The steered rear wheel of a glass lifter stands in a fork, and this is the crosspiece at its top. Below it are two upright legs, each 10 mm thick and 144 mm wide fore and aft, with their inner faces 58 mm to either side of the steering axis. Above it stands a round steering hub, 76 mm across, with a 30 mm spigot that reaches 8 mm down. The wheel carries 3 kN, and a kerb may push its tyre sideways with 1.8 kN, 260 mm below. A clip for the 16 mm motor cable goes on the left edge, 17 mm ahead of the axis, with an M5 screw. 150 a year.

The side push governs. It puts 1.8 × 0.266 = 480 N·m on the fork's top, about half through each side of the hub; the wheel's weight adds some 38 N·m. On a section 132 mm wide and 12 mm thick that is 88 MPa, well within S355.

The plate is 144 mm across, 4 mm past each leg's outer face, and 132 mm fore and aft, 6 mm short of the legs at each end. Both steps give the welds a corner to lie in.

A 30.4 mm hole centres the hub by its spigot before welding. Twelve millimetres also leaves enough metal for the clip's M5 thread in the edge, 10 mm deep at mid-thickness, tapped after welding.

It is laser-cut, which makes outline and centre hole in one step, then zinc-plated with the fork.

CAD program (CadQuery, mm):

```python
"""Fork bridge."""

from math import radians, tan
import cadquery as cq

PITCH = {3: 0.5, 4: 0.7, 5: 0.8, 6: 1, 8: 1.25, 10: 1.5, 12: 1.75, 16: 2, 20: 2.5}
PLATE = 10
FORK_IN = 58
FORK_NECK = 72
BRIDGE_T = 12
FORK_CLIP_Y = 17


def tapped(d, depth, start=(0, 0, 0)):
    """A blind thread over its core hole, running along +x."""
    core = round(d - PITCH[d] + 0.01, 1)
    core_depth = depth + 3 * PITCH[d]
    point = core / 2 / tan(radians(59))
    return (
        cq.Workplane("XY", origin=start)
        .polyline([
            (0, 0),
            (0, d / 2),
            (depth, d / 2),
            (depth, core / 2),
            (core_depth, core / 2),
            (core_depth + point, 0),
        ])
        .close()
        .revolve(360, (0, 0), (1, 0))
    )


BRIDGE_HALF = FORK_IN + PLATE + 4

result = (
    cq.Workplane("XY")
    .box(2 * BRIDGE_HALF, 2 * FORK_NECK - 12, BRIDGE_T, centered=(True, True, False))
    .edges("|Z")
    .fillet(6)
    .cut(cq.Workplane("XY").circle(30.4 / 2).extrude(BRIDGE_T))
    .cut(tapped(5, 10, (-BRIDGE_HALF, FORK_CLIP_Y, BRIDGE_T / 2)))
)
```
